Needed: the piece that lets a robot's pair of eyes look up and down, 20° each way. It swings on a fixed 3 mm axle that lies sideways, in line with both eye centres; the axle's middle is the datum. A post 6 mm wide holds the axle there, and the eyelids' hubs begin 7.6 mm to each side. The eyes sit on a carrier plate whose underside lies 1.5 mm below the axle, with two screws 11 mm behind it and 5 mm apart. A servo's link pulls on a pin 22 mm below the axle, against a face 10 mm right of the middle, with up to 16 N: at stall it gives 0.18 N m, and at one end of the swing its arm acts at only 11.2 mm. It runs dry, indoors, all day; 50 a year.

The post splits the axle's free length into two short stretches, so the piece becomes a fork with an ear on each side. Each ear is 4 mm thick, from 3.3 to 7.3 mm off the middle, which leaves 0.3 mm to the post and to the lids' hubs.

PA12 suits it: powder printing makes fork, seat and lever as one, and the nylon runs dry on the steel axle. The bores are reamed to 3.1 mm, since printed holes come out small.

Behind the axle a block, 4.5 mm thick, carries the eye plate from below; two 1.7 mm holes take thread-forming screws. The lever hangs from the right ear, 6 mm wide and 3.3 mm thick. Just under the ear it sees 16 N × 18.5 mm, about 15 MPa, which is low for PA12. A boss brings its end out to the link's face at 10 mm, with a 1.6 mm hole for the pin screw's thread.

The model, in FreeCAD:

```python
"""Tilt fork. Built about the middle of the eye axle."""

import FreeCAD as App
import Part
from FreeCAD import Vector

SMALL_ARM_TOP = 15
PIN_SHOULDER = 2
PLATE_X = 27
AXLE_BORE = 3.1
REAM = 0.02  # the axle's bores are drawn this much small; they print smaller still, and are reamed to size
TILT_ARM = 22
CARRIER_T = 3
CARRIER_SCREWS = [(2.5, 11), (-2.5, 11)]
SIDES = (1, -1)  # the robot's left and right


def rod(y, z, d, start, end):
    """A cylinder across the head, between two values of x."""
    return Part.makeCylinder(d / 2, abs(end - start), Vector(min(start, end), y, z), Vector(1, 0, 0))


def block(x, y, z):
    """A box between two values on each axis."""
    return Part.makeBox(abs(x[1] - x[0]), abs(y[1] - y[0]), abs(z[1] - z[0]), Vector(min(x), min(y), min(z)))


def limb(a, b, wide, x):
    """A flat bar with round ends between two points (y, z), between two values of x."""
    start = Vector(min(x), *a)
    end = Vector(min(x), *b)
    along = (end - start).normalize() * (wide / 2)
    side = Vector(0, along.z, -along.y)
    outline = Part.Wire([
        Part.LineSegment(start + side, end + side).toShape(),
        Part.Arc(end + side, end + along, end - side).toShape(),
        Part.LineSegment(end - side, start - side).toShape(),
        Part.Arc(start - side, start - along, start + side).toShape(),
    ])
    return Part.Face(outline).extrude(Vector(max(x) - min(x), 0, 0))


LINK_FACES = (PLATE_X - SMALL_ARM_TOP - PIN_SHOULDER, PLATE_X - SMALL_ARM_TOP)  # x of the two faces between which a link runs

under = -CARRIER_T / 2
limbs = [limb((0, 0), (7, -4), 7, (side * 3.3, side * 7.3)) for side in SIDES]
fork = block((-7.3, 7.3), (7, 14.5), (under - 4.5, under)).multiFuse(limbs)
fork = fork.cut(block((-8, 8), (6.5, 20), (under, 5)))

# the tilt arm: its upper end lies within the fork's limb, its lower end is rounded by the pin's boss
arm = block((-7.3, -4), (-3, 3), (-TILT_ARM, 0))
arm = arm.fuse(rod(0, -TILT_ARM, 6, -LINK_FACES[0], -4))
fork = fork.fuse(arm).removeSplitter()

bores = [rod(0, 0, AXLE_BORE - REAM, -10, 10), rod(0, -TILT_ARM, 1.6, -12, 0)]
bores += [Part.makeCylinder(1.7 / 2, 10, Vector(x, y, -10)) for x, y in CARRIER_SCREWS]
for bore in bores:
    fork = fork.cut(bore)

result = fork
Part.show(result)
```
